Lower half of a robotic mower's sealed chassis; the other units bolt to it. Millimetres: x from the centre line, y rearward from the wheel axle, z above the lawn.
- Drive units: axis y 0, z 110. Each enters a side wall at x ±140 with a 50.3 spigot and four M4 bolts, ±25 along and ±22 up. The 42 mm gearmotors reach in to x ±36; wheels start at x ±166.
- Casters: 608 bearings at (±144, −320), between z 109 and 136. A rubber cap grips the top 4 mm of each tower and shuts the way in through the bearings.
- Cutting unit at (0, −169): bellows 101 across hang through the floor; four 3.5 screws on radius 65.
- Battery 100 x 74 x 46 from below, centre y 85, top z 121.
- Battery hatch: foam gasket against z 77; 3.5 screws at (±55.8, 55) and (±55.8, 115), into bosses that end at z 116, each on an O-ring 7 across.
- Battery connector under the bay's roof at (0, 64): 16.6 spigot, 2.2 screws at x ±15.5.
- Circuit boards on 2.9 screws: main board at z 137, (±51, −44), (±40, 51), (±40, 109); sensor board at z 151, (±98, −328), (±36, −328).
- Brackets below: 4.2 screws at (±25, −357), (±80, −355), (±82.5, 26), (±109.5, 26).
- Lid at z 150, on a 3.8 silicone cord, with 4.2 screws.
- Loads: 5 N m per drive, 104 N weight, 91 N thrust at the nose.
- IP45, shaded. 30,000 a year.

One part has to hold the drives, casters and cutting unit in line and keep water out, so I mould it in one piece. ABS is stiff and tough, and the shade spares it the sun.

Walls are 3.5 mm with 1 degree of draft; the outer walls of the battery bay thin to 2.2 at the foot. The floor follows what lies on it: underside at 114 in front, 77 under the gearmotors, 128 over the battery. Ribs 14 to 15 mm high stiffen the front floor and tie in the caster towers. Each tower has a seat at both ends, 21.9 for a 22 mm bearing, with a shoulder behind it.

The rim carries a flange with a groove 4.6 wide and 3 deep for a sealing cord, and 14 ears outside the groove, so no lid screw pierces the seal. Bracket bosses have blind holes for the same reason. Both flanks of the groove have half a degree of draft, so that it opens upward, by 0.05 over its depth; upright flanks would rub along the steel all the way out of the mould. The holes for the drive units lie across the draw and need two slides. Beside the cutting unit the side walls run on down to z 47, where they are 1.8 mm thick.

The part in build123d (millimetres):

```python
"""Tub."""

from functools import cache
from math import atan2, cos, degrees, radians, sin, tan
from build123d import *

CUT_OUT = Mode.SUBTRACT
PILOT = {2.2: 1.7, 2.9: 2.3, 3.5: 2.8, 4.2: 3.3, 4.8: 3.8, 6.3: 4.8}  # cored holes for thread-forming screws
CLEAR = {2.2: 2.4, 2.9: 3.2, 3: 3.4, 3.5: 3.9, 4: 4.5, 4.2: 4.6, 4.8: 5.3, 6.3: 6.8}


def both(points):
    """The points of the left side and their mirror images."""
    return [(side * p[0], *p[1:]) for p in points for side in (1, -1)]


def whole(half):
    """An outline from its left half."""
    return [*half, *((-p[0], *p[1:]) for p in half[::-1] if p[0])]


def polar(r, angle):
    return r * cos(radians(angle)), r * sin(radians(angle))


def outline(points, radius=0, grow=0):
    """A flat face with round corners; a third number gives a corner its own radius."""
    with BuildSketch(mode=Mode.PRIVATE) as sketch:
        Polygon(*[p[:2] for p in points], align=None)
        for p in points:
            if r := p[2] if len(p) > 2 else radius:
                fillet(sketch.vertices().sort_by_distance((p[0], p[1], 0))[0], r)
        if grow:
            offset(amount=grow, kind=Kind.INTERSECTION)
    return sketch.face()


def oblong(x, y0, y1, radius=0):
    """A rectangle that reaches x to each side."""
    return outline(whole([(x, y0), (x, y1)]), radius)


def slab(face, root, tip, draft=0.5, plane=Plane.XY):
    """The face laid at the height root and drawn to the height tip, narrowing by the draft."""
    face = plane.offset(root) * (face if (face.normal_at().Z > 0) == (tip > root) else -face)
    way = plane.z_dir * (tip - root)
    return Solid.extrude_taper(face, way, draft) if draft else Solid.extrude(face, way)


def pin(d, root, tip, draft=0.6):
    """A round boss or cored hole, d across at its tip and wider toward its root."""
    way = Plane((0, 0, tip), z_dir=(0, 0, 1 if root > tip else -1), x_dir=(1, 0, 0))
    length = abs(root - tip)
    return Solid.make_cone(d / 2, d / 2 + length * tan(radians(draft)), length, way) if draft else Solid.make_cylinder(d / 2, length, way)


def turned(profile, radius=0):
    """The (r, z) profile revolved about z."""
    return Solid.revolve(Plane.XZ * outline(profile, radius), 360, Axis.Z)


def solid(shape):
    return max(shape.solids(), key=lambda s: s.volume)


def paired(solids):
    return [*solids, *(s.mirror(Plane.YZ) for s in solids)]


SIDE = Plane.YZ                                       # sketches in (y, z), drawn along x
POSTS = both([(96, 64, 105), (66, -404, 114)])
AXLE_Z, WALL, TUB_DRAFT = 110, 3.5, 1
RIM_Z, FLOOR_Z, SUMP_Z, BAY_Z, GUARD_WALL_Z = 150, 114, 77, 128, 47  # undersides: front floor, motor trough, battery bay
TUB_HALF, NECK_HALF, SHOULDER_Y, TAIL_Y, NOSE_Y, STEP_Y = 141, 66, 40, 126, -372, -37
TUB_PLAN = whole([(NECK_HALF, TAIL_Y, 10), (NECK_HALF, SHOULDER_Y, 9), (TUB_HALF, SHOULDER_Y, 7.5), (TUB_HALF, -268, 20), (166, -293, 15), (166, -346, 15), (120, NOSE_Y, 20)])
GROOVE_W = 4.6
GROOVE_DEPTH = 3
FLANGE_W = 7.2
LID_EARS = [(77.5, 106, 0), (128, 51.5, 90), (152.5, -52, 0), (152.5, -150, 0), (152.5, -245, 0), (148.5, -369, -60), (30, -383.5, -90)]  # x, y, the way the ear points
CASTER_AT = (144, -320)
TOWER_Z = (109, 136)
DIAL_Y, MODULE, PINION_TEETH, RING_TEETH = -205, 1.5, 24, 72
DECK_Y = DIAL_Y + MODULE * (RING_TEETH - PINION_TEETH) / 2
DECK_HOLE_R = 52
GUIDE_SCREWS = [polar(65, 45 + 90 * k) for k in range(4)]
MOUNT_HOLE_D, MOUNT_BOLTS = 50.6, [(x, y) for x in (25, -25) for y in (22, -22)]
WALL_X = TUB_HALF - (RIM_Z - AXLE_Z) * tan(radians(TUB_DRAFT))
BAY = (NECK_HALF - 4, SHOULDER_Y + 7.6, TAIL_Y - 4)
HATCH_SCREWS, HATCH_POST_Z = both([(55.8, 55), (55.8, 115)]), 116
PACK = (100, 74, 46)
PACK_LEAD = (0, 64)
MAIN_Z = 137
MAIN_SCREWS = both([(51, -44), (40, 51), (40, 109)])
SENSOR_Z = 151
SENSOR_SCREWS = both([(98, -328), (36, -328)])
NOSE_SCREWS = both([(25, -357), (80, -355)])
BRACKET_SCREWS = both([(13.5, -38)])  # from the rear post
RIB, RIB_H, DECK_WALL_R, CRADLE_X, FLOOR_CROSS_Y = 2.4, 15, 74, (48, 78), (-262, -76)
FLOOR_RIBS = [((112, -370), (112, -35)), ((DECK_WALL_R + 1, DECK_Y), (TUB_HALF - 2.4, DECK_Y)), ((58, -370), (58, DECK_Y - 49)), ((30, DECK_Y + 69), (30, -35)), ((112, CASTER_AT[1]), (163.6, CASTER_AT[1])), ((CASTER_AT[0], -281), (CASTER_AT[0], -357))]
GEARHEAD_D = 42
NUT_POCKET, NUT_POCKET_Z, HATCH_BOSS_D = 7.3, 91, 9.2
PACK_GUIDE_Y, CONNECTOR_SCREWS, CONNECTOR_HOLE = (72, 98), both([(15.5, PACK_LEAD[1])]), 17  # the hole passes the lead's plug
MOUNT_WASHER = (4.3, 9, 0.8)


@cache
def tub_plan(grow=0.0):
    return outline(TUB_PLAN, grow=grow)


def ear_places():
    return [Pos(side * x, y) * Rot(0, 0, a if side > 0 else 180 - a) for x, y, a in LID_EARS for side in (1, -1)]


def ear():
    return outline([(-7, -4.6, 0), (4.6, -4.6), (4.6, 4.6), (-7, 4.6, 0)], 4.5)


def blind_boss(size, mouth, root, tip):
    """A boss from root to tip whose pilot hole opens at mouth and stays shut at the far end."""
    far = tip if abs(tip - mouth) > abs(root - mouth) else root
    way, floor = 1 if mouth > far else -1, 2 if size < 4 else 4
    return pin(2 * size + 0.6, root, tip), pin(PILOT[size] - 0.15, mouth + way, far + way * floor)


def rib(a, b, root, tip):
    """A straight rib between two points of the plan."""
    way = Vector(*b) - Vector(*a)
    return Pos(*a) * Rot(0, 0, degrees(atan2(way.Y, way.X))) * slab(outline([(0, -RIB / 2), (way.length, -RIB / 2), (way.length, RIB / 2), (0, RIB / 2)]), root, tip)


def tub_ribs():
    """A wall round the cutting unit, the ribs of the floor, the cradles of the gearmotors, pockets for the lower nuts and washers of their mounts, and the battery's guides."""
    floor, top = FLOOR_Z + WALL - 1, FLOOR_Z + WALL + RIB_H
    wall = Pos(0, DECK_Y) * turned([(DECK_WALL_R, floor), (DECK_WALL_R + RIB, floor), (DECK_WALL_R + RIB - 0.2, top + 2), (DECK_WALL_R + 0.2, top + 2)])
    cradles = [solid(rib((x, STEP_Y + 2), (x, SHOULDER_Y - 3), SUMP_Z + WALL - 1, AXLE_Z - 10) - axle(1) * pin(GEARHEAD_D + 0.8, 0, TUB_HALF, 0)) for x in CRADLE_X]
    cross = [rib((-TUB_HALF + 2.4, y), (TUB_HALF - 2.4, y), floor, top) for y in FLOOR_CROSS_Y]
    cheeks = [side * MOUNT_BOLTS[0][0] + way * (NUT_POCKET + RIB) / 2 for side in (1, -1) for way in (1, -1)]
    pockets = [rib((WALL_X - WALL - 7, y), (WALL_X - WALL - 1.7, y), SUMP_Z + WALL - 1, NUT_POCKET_Z) for y in cheeks]
    pockets += [rib((WALL_X - WALL - 4, y), (WALL_X - 2, y), SUMP_Z + WALL - 1, AXLE_Z + dz - MOUNT_WASHER[1] / 2 - 0.1) for y, dz in MOUNT_BOLTS if dz < 0]
    guides = [rib((PACK[0] / 2 + 0.3, y), (BAY[0] + 1.5, y), BAY_Z + 1, SUMP_Z + 4) for y in PACK_GUIDE_Y]
    return [wall, *cross, *paired([*(rib(a, b, floor, top - 1) for a, b in FLOOR_RIBS), *cradles, *pockets, *guides])]


def axle(side):
    """z runs outward along the axle, y up."""
    return Plane(origin=(0, 0, AXLE_Z), x_dir=(0, side, 0), z_dir=(side, 0, 0)).location


def motor_holes():
    holes = [pin(MOUNT_HOLE_D, TUB_HALF + 10, TUB_HALF - 6), *(Pos(*p) * pin(CLEAR[4], TUB_HALF + 10, TUB_HALF - 6) for p in MOUNT_BOLTS)]
    return [axle(side) * h for side in (1, -1) for h in holes]


floor, trough = FLOOR_Z + WALL, SUMP_Z + WALL
with BuildPart() as part:
    add(slab(tub_plan(), RIM_Z, GUARD_WALL_Z, TUB_DRAFT))
    # flange with the seal's groove, and the ears for the lid
    add(slab(tub_plan(FLANGE_W), RIM_Z, RIM_Z - GROOVE_DEPTH - 2.8, 0.6))
    with Locations(*ear_places()):
        add(slab(ear(), RIM_Z, RIM_Z - 4, 1))
        add(pin(8.2, RIM_Z - 1, RIM_Z - 17))
        add(pin(PILOT[4.2], RIM_Z + 1, RIM_Z - 15), mode=CUT_OUT)
    add(solid(slab(tub_plan(GROOVE_W), RIM_Z, RIM_Z - GROOVE_DEPTH) - slab(tub_plan(), RIM_Z + 1, RIM_Z - 5, -0.5)), mode=CUT_OUT)  # both flanks open upward: the wall inside widens downward
    # underside: free room for the casters, the cutting bay between two guard walls, and the battery bay
    add(slab(outline([(-400, 40), (-400, FLOOR_Z), (-248, FLOOR_Z), (-236, GUARD_WALL_Z), (-70, GUARD_WALL_Z), (STEP_Y, SUMP_Z), (140, SUMP_Z), (140, 40)]), -180, 180, 0, SIDE), mode=CUT_OUT)
    add(slab(oblong(TUB_HALF - 3.5, -400, STEP_Y + 0.7), 40, FLOOR_Z), mode=CUT_OUT)
    add(slab(outline(whole([(BAY[0] + 0.5, BAY[1] - 0.5, 2), (BAY[0] + 0.5, BAY[2] + 0.5, 6)])), SUMP_Z - 1, BAY_Z), mode=CUT_OUT)
    # the sealed room
    raised = [slab(oblong(200, -400, STEP_Y + WALL + 0.4), 70, floor), slab(oblong(NECK_HALF + 9, BAY[1] - WALL - 0.6, 150), 70, BAY_Z + WALL)]
    add(solid(slab(tub_plan(-WALL), RIM_Z, trough, TUB_DRAFT) - raised), mode=CUT_OUT)
    with Locations((0, DECK_Y)):
        add(pin(2 * DECK_HOLE_R, FLOOR_Z - 1, floor + 1, 1), mode=CUT_OUT)
    add(tub_ribs())
    # caster towers with two bearing seats each (608: 22 x 7)
    (low, high), seat = TOWER_Z, 10.96
    with Locations(*both([CASTER_AT])):
        add(turned([(0, low), (14, low), (14.2, FLOOR_Z), (14.2, floor), (13.9, high), (0, high)]))
        add(turned([(0, low), (seat, low), (seat, low + 7), (9.8, low + 7), (9.95, high - 7), (seat, high - 7), (seat, high), (0, high)]), mode=CUT_OUT)
    # bosses; those of the hatch are wide enough for an O-ring
    with Locations(*HATCH_SCREWS):
        add(pin(HATCH_BOSS_D, BAY_Z + 1, HATCH_POST_Z))
    rear = [(x + dx, y + dy) for x, y, z in POSTS[:2] for dx, dy in BRACKET_SCREWS]
    for points, size, mouth, root, tip in (
            ([(x, y + DECK_Y) for x, y in GUIDE_SCREWS], 3.5, floor, FLOOR_Z + 1, FLOOR_Z - 9),
            (NOSE_SCREWS, 4.2, FLOOR_Z, floor - 1, FLOOR_Z + 18),
            (rear, 4.2, SUMP_Z, trough - 1, SUMP_Z + 18),
            (MAIN_SCREWS[2:], 2.9, MAIN_Z, BAY_Z, MAIN_Z),
            (CONNECTOR_SCREWS, 2.2, BAY_Z, BAY_Z + 2, BAY_Z + 7.2),
            (HATCH_SCREWS, 3.5, HATCH_POST_Z, BAY_Z + 2.5, HATCH_POST_Z)):
        boss, pilot = blind_boss(size, mouth, root, tip)
        with Locations(*points):
            add(boss)
            add(pilot, mode=CUT_OUT)
    for points, top in ((SENSOR_SCREWS, SENSOR_Z), (MAIN_SCREWS[:2], MAIN_Z)):  # tall bosses, cored from below
        with Locations(*points):
            add(pin(6.4, floor - 1, top))
            add([pin(PILOT[2.9] - 0.2, top, top - 10), pin(2.6, FLOOR_Z, top - 12.5)], mode=CUT_OUT)
    with Locations(PACK_LEAD):
        add(pin(CONNECTOR_HOLE, BAY_Z + WALL + 1, BAY_Z - 1), mode=CUT_OUT)
    add(motor_holes(), mode=CUT_OUT)

result = part.part
```
